When a drill press operator lets go of the handle, a spring lifts the sliding quill until its nose meets the underside of the cast head. Iron on steel would knock, so a cushion is wanted between them.

- The quill has a neck 39 in diameter and 2 long just above its nose. Above the neck it measures 39.96.
- The nose's upper face is flat out to a diameter of 52.
- The head's face is flat from 41.2 to 55 in diameter.
- At rest the spring presses with up to 60 N; a released handle adds a blow.
- The cushion must stay on the quill as it travels, without glue.
- There is a film of machine oil. 5,000 a year.

A flat rubber ring is enough: 39 inside, 51 outside, 2 thick. The bore matches the neck. Since the quill above it is nearly 1 mm larger, the ring is stretched over once and then stays captive, with no glue or groove of its own.

The outside stays inside the nose's flat face, so the edge is not pinched over the corner. Between 41.2 and 51 mm, some 700 mm² bears on the head, and 60 N gives only 0.09 MPa at rest. How well 2 mm takes the blow of a released handle is to be tested.

It is cut from sheet with a steel-rule die, which costs little and needs no mould. The sheet should be an oil-resistant grade.

The model, in FreeCAD:

```python
"""Quill washer."""

import FreeCAD as App
import Part
from FreeCAD import Vector

QUILL_D = 40
QUILL_RELIEF = QUILL_D - 1
NOSE_HIGH = -2
QUILL_WASHER_D = 51

inside = QUILL_RELIEF
outside = QUILL_WASHER_D
height = -NOSE_HIGH

ring = Part.makeCylinder(outside / 2, height).cut(Part.makeCylinder(inside / 2, height))

result = ring
Part.show(result)
```
